A ball screw moves an instrument's head sideways, and this part links its nut to the head. The datum is the back face of the head's plate, at the height of the screw's axis and on the head's centreline.
- Head plate: two clearance holes for M4 on the centreline, 10 mm above and below the axis.
- Screw axis: 48 mm behind the face. The nut's body is 18 mm across and 24 mm long. Its flange, 31 x 20 mm, has M3 threads 12.5 mm above and below the axis and seats 13 mm right of the centreline.
- The nut comes fitted on its screw and motor, and the set is put in from behind.
- Between 13 and 23 mm behind the face the part runs in a fixed window 76 mm wide and 48 mm high, with 5 mm corner radii. Travel is 45 mm, and the window's ends must stop the part 2.5 mm beyond each end of it.
- If the head jams, the motor pushes with 212 N.
- Yearly need: 300.

The window settles the width: 76 - 45 - 2 x 2.5 = 26 mm. That also covers the nut's 24 mm body. At 36 mm high the block has 6 mm of room above and below, more than the window's 5 mm corner radius, so its flat side meets a flat end at the stop.

Since the nut arrives on its screw from behind, its seat is a notch 18.4 mm wide, open at the back, and not a bore. Two 3.4 mm holes run through the full width, so long M3 screws reach the flange from the far side.

The block is milled from 6061-T6. Two M4 threads, 8 mm deep, hold it to the head. With the head jammed, 212 N acts 48 mm from that joint and tries to tip the block over its edge, 13 mm from the screws. They share 212 x 48 / 13 = 780 N, or 390 N each, which M4 carries well. The block's root sees 212 x 48 / (36 x 26² / 6) = 2.5 MPa.

The model, in build123d:

```python
"""Nut block, in the instrument's coordinates: x right, y back, z up. The brief's datum lies at (0, 229, 158)."""

from build123d import *

LEFT = (-1, 0, 0)
BACK = (0, 1, 0)
STANDING = (Align.CENTER, Align.CENTER, Align.MIN)
CUT = Mode.SUBTRACT
THREAD_PITCH = {3: 0.5, 4: 0.7, 5: 0.8}
CLEAR = {3: 3.4, 4: 4.5, 5: 5.5}
DEPTH = 384
NUT_D = 18
NUT_HOLES = [(-12.5, 0), (12.5, 0)]
HEAD_Y = 219
PLATE_T = 10
CROSS_Y, CROSS_Z, BLOCK_W, BLOCK_H = 277, 158, 26, 36
BLOCK_SCREW_Z = (CROSS_Z - 10, CROSS_Z + 10)


def on(point, way, x=None):
    """The place at point whose z runs along way."""
    return Plane(origin=point, x_dir=x, z_dir=way).location


def pegs(points, way, d, length, mode=Mode.ADD):
    with Locations(*[on(p, way) for p in points]):
        Cylinder(d / 2, length, align=STANDING, mode=mode)


def holes(points, way, d, depth):
    pegs(points, way, d, depth, CUT)


def tapped(points, way, d, depth):
    """Blind threads, with the tap drill two pitches deeper."""
    holes(points, way, d, depth)
    holes(points, way, d - THREAD_PITCH[d], depth + 2 * THREAD_PITCH[d])


def panel(xs, ys, r=0, mode=Mode.ADD):
    """A rectangle in a sketch, from edge to edge."""
    with Locations((sum(xs) / 2, sum(ys) / 2)):
        size = abs(xs[1] - xs[0]), abs(ys[1] - ys[0])
        RectangleRounded(*size, r, mode=mode) if r else Rectangle(*size, mode=mode)


def slot(a, b, width, mode=CUT):
    """A round-ended slot in a sketch, from centre to centre."""
    SlotCenterPoint((Vector(a) + Vector(b)) / 2, b, width, mode=mode)


with BuildPart() as nut_block:
    with BuildSketch(Plane.YZ):
        panel((HEAD_Y + PLATE_T, CROSS_Y + 8), (CROSS_Z - BLOCK_H / 2, CROSS_Z + BLOCK_H / 2))
        slot((DEPTH, CROSS_Z), (CROSS_Y, CROSS_Z), NUT_D + 0.4)
    extrude(amount=BLOCK_W / 2, both=True)
    holes([(BLOCK_W / 2, CROSS_Y, CROSS_Z + z) for z, _ in NUT_HOLES], LEFT, CLEAR[3], BLOCK_W)
    tapped([(0, HEAD_Y + PLATE_T, z) for z in BLOCK_SCREW_Z], BACK, 4, 8)

result = nut_block.part
```
